In the emptying station of a robot vacuum, dusty air passes from a plastic riser into the bag chamber, and this part seals the joint between them. Both openings are 32 mm wide and 30 mm high. The riser's mouth has a 2 mm wall round its opening and faces the chamber's flat wall across a gap of 3.0 mm at the middle. Both faces lean by 0.5 degrees of draft, so the gap runs from 2.9 mm at the top to 3.3 mm at the lower corners; suction can widen it by 0.5 mm. The riser may sit 0.6 mm off centre sideways, and ribs on the chamber stand 21.8 mm to each side of the middle. The seal is stuck to the riser's mouth by its own adhesive. It stays in place for the station's life, in dry, dusty room air. We need 200,000 a year.

The seal has to fill a gap of 2.9 to 3.3 mm and still press when the gap grows to 3.8 mm at the lower corners. Foam does this with little force on a thin chamber wall. A 4 mm sheet would be squeezed at those corners by 0.7 mm at rest and by only 0.2 mm under full suction. That is too little: foam that is pressed for years does not spring back fully, and a lasting set of 0.2 mm would open the joint. The sheet is therefore 5 mm thick, which leaves 1.2 mm of squeeze there under full suction; at the top it is squeezed by 2.1 mm at rest, which a soft foam takes.

The inner edge follows the 32 x 30 mm opening, so that no foam stands in the dust stream. The outside is 42 x 40 mm. That makes the frame 5 mm wide, although the riser's wall bears on only 2 mm of it: a strip 2 mm wide and 5 mm high would tip over, and the extra width also covers the riser's sideways play. It leaves 0.8 mm to the ribs on each side, more than the riser's play.

A flat frame of one thickness is cut from sheet on a steel-rule die, which costs far less than a mould. The outer corners have a 3 mm radius and the inner ones 1 mm.

The riser's top goes through a hole in both station housings that is 37.2 mm wide and ends 3.2 mm in front of the mouth. The foam would catch there, so it is stuck on afterwards, from above. Then the chamber is lowered past it. The chamber's foot passes 4.0 mm from the mouth and would catch 1.0 mm of the foam, so the chamber is held 2 mm forward until its foot is below the seal. Further down, the foam's top swells into the chamber's opening, and the opening's upper edge would catch 2.1 mm of it. For the last 10 mm a thin bent blade, put through the opening from inside the empty chamber, therefore holds the foam's top back; it is drawn out through the opening when the chamber is down.

The part in CadQuery (millimetres):

```python
"""Riser gasket."""

import cadquery as cq

RISER_Y = 18
RISER_W = 34


def rect(width, height, r):
    return cq.Sketch().rect(width, height).vertices().fillet(r)


def make_riser_gasket():
    # 5 thick, so that the foam still presses where suction widens the gap to 3.8
    gasket = cq.Workplane("XY").placeSketch(rect(2 * (RISER_Y + 3), RISER_W + 6, 3)).extrude(5)
    opening = cq.Workplane("XY").placeSketch(rect(2 * (RISER_Y - 2), RISER_W - 4, 1)).extrude(5)
    return gasket.cut(opening)


result = make_riser_gasket()
```
